An 85 mm square mast slides up and down through the top of an eight-sided housing on an outdoor robot. Design the lid that closes this housing; 200 are needed a year.

- Datum: the mast's axis, with z = 0 on the guide plate that the lid is screwed to.
- The guide plate has M4 threads at x = ±55, y = ±55.
- A rubber wiper, 104 square and 1 thick, lies in a recess 0.8 deep in the guide plate's top, so it stands 0.2 proud. The lid clamps its rim, but its inner lip must bend freely with the mast.
- The housing's rim is a square, 217 across, with its corners cut by 46. It ends at z = −2, and a 3 mm foam seal lies between it and the lid.
- The mast's flange comes down to z = 13, and screw heads hang 3.3 below it.
- Rain must not stand on the lid's edge.

The lid is flat, so I rout it from 6 mm ABS sheet, with no mould to pay for, and paint it. At 6 mm it ends 3.7 below the lowest screw heads when the mast is down.

Its outline follows the housing's rim, so it presses the foam from 3 mm to 2 all round. A 5 mm chamfer along the top leaves an edge only 1 mm high, and water runs off.

The opening is the main choice. At 95 mm square it stands 5 mm clear of the mast on every side, which gives the wiper's lip room to bend. It still covers 4.5 mm of the wiper's rim, enough to clamp it. Four countersunk M4 screws lie just outside the wiper, so the rubber needs no holes and the lid's top stays smooth.

CAD program (build123d, mm):

```python
"""Collar lid. Z = 784 here is the brief's z = 0, the top of the guide plate."""

from build123d import *

COLUMN_Z = (245, 769)
GUIDE_FLANGE = 15
LIP_ROOM = (95, 2.5, 10)  # width and corner of the opening in which the wiper's lip bends; the middle value is the depth of the room below it in the guide plate, and is not used here
COLLAR, LID_T = [(682, 166, 34), (712, 214, 46), (782, 217, 46)], 6  # height, width, corner cut
LID_Z = COLUMN_Z[1] + GUIDE_FLANGE
LID_SCREWS = [(x, y) for x in (-55, 55) for y in (-55, 55)]
CLEAR = {3: 3.4, 4: 4.5, 5: 5.5, 6: 6.6, 8: 9}
BELOW = (Align.CENTER, Align.CENTER, Align.MAX)


def at(origin, way=(0, 0, 1), across=None):
    """A place whose Z points along way."""
    return Location(Plane(origin, x_dir=across or ((0, 1, 0) if abs(Vector(way).normalized().X) > 0.9 else (1, 0, 0)), z_dir=way))


def up(z):
    return at((0, 0, z))


def spread(place, spots):
    return [place * Pos(*spot) for spot in spots]


def holes(places, d, depth, sink=0):
    """Holes that go down from each place; sink is the diameter of a 90 degree countersink."""
    with Locations(*places):
        Cylinder(d / 2, depth, align=BELOW, mode=Mode.SUBTRACT)
        if sink:
            Cone(d / 2, sink / 2, (sink - d) / 2, align=BELOW, mode=Mode.SUBTRACT)


def sunk(places, size, depth):
    """Holes for ISO 10642 screws."""
    holes(places, CLEAR[size], depth, 2.25 * size)


def octagon(z, across, corner, inset=0):
    with BuildSketch(Plane.XY.offset(z)) as sketch:
        Rectangle(across - 2 * inset, across - 2 * inset)
        chamfer(sketch.vertices(), corner - 0.6 * inset)
        fillet(sketch.vertices(), 10 - inset)
    return sketch.sketch


with BuildPart() as part:
    extrude(octagon(LID_Z, *COLLAR[2][1:]), LID_T)
    chamfer(part.edges().group_by(Axis.Z)[-1], LID_T - 1)
    with BuildSketch(Plane.XY.offset(LID_Z)):
        RectangleRounded(LIP_ROOM[0], LIP_ROOM[0], LIP_ROOM[2])
    extrude(amount=LID_T, mode=Mode.SUBTRACT)
    sunk(spread(up(LID_Z + LID_T), LID_SCREWS), 4, LID_T)

result = part.part
```
